- Links the front and rear cranks of a mower's deck lift, so that both turn alike and the deck stays level.
- The pins at its two ends are 300 mm apart.
- A standard M10 clevis sits on each pin: 60 mm from pin to end face, with the last 20 mm threaded. A thin M10 nut, 5 mm high, locks it.
- The length must be adjustable at assembly, to take up welding tolerances.
- Load: up to 1,200 N, mostly pull, and push when the deck meets the ground.
- Outdoors, with engine vibration. Two a machine, 1,000 a year.

Round bar is enough, since the load runs straight from pin to pin. I use 12 mm bright S235 bar, turned down and threaded M10 at both ends, then blackened.

With 14 mm of thread in each clevis, the rod is 300 − 2 × (60 − 14) = 208 mm long. Each thread is 28 mm: 14 in the clevis, 5 under the nut and 9 to spare. The clevis has 6 mm of thread left to screw into, so the length can be trimmed at either end.

The thread is the weakest section. At 58 mm² it carries 1,200 / 58 = 21 MPa. Buckling does not matter: a 12 mm bar 300 mm between pins holds over 20 kN.

The part in build123d (millimetres):

```python
"""Tie rod."""

from build123d import *

PIVOTS = (-318, -18)
CLEVIS_L = 60
TIE_D = 12
TIE_THREAD = 28
TIE_ENTERS = 14
TIE_L = PIVOTS[1] - PIVOTS[0] - 2 * (CLEVIS_L - TIE_ENTERS)


def outline(plane, *points):
    """A polygon; a point's third number rounds that corner."""
    with BuildSketch(plane) as sketch:
        Polygon(*[p[:2] for p in points], align=None)
        for p in points:
            if len(p) > 2 and p[2]:
                fillet(sketch.vertices().sort_by_distance((p[0], p[1], 0))[0], p[2])
    return sketch.sketch


def spun(*points, mode=Mode.ADD):
    """Revolves a profile of (r, z) about the z axis."""
    revolve(outline(Plane.XZ, *points), Axis.Z, mode=mode)


end = TIE_L / 2
upper = [(TIE_D / 2, end - TIE_THREAD - 1), (5, end - TIE_THREAD), (5, end - 1), (4, end), (0, end)]
with BuildPart() as tie:
    spun(*upper, *[(r, -z) for r, z in upper[::-1]])  # M10 at both ends

result = tie.part
```
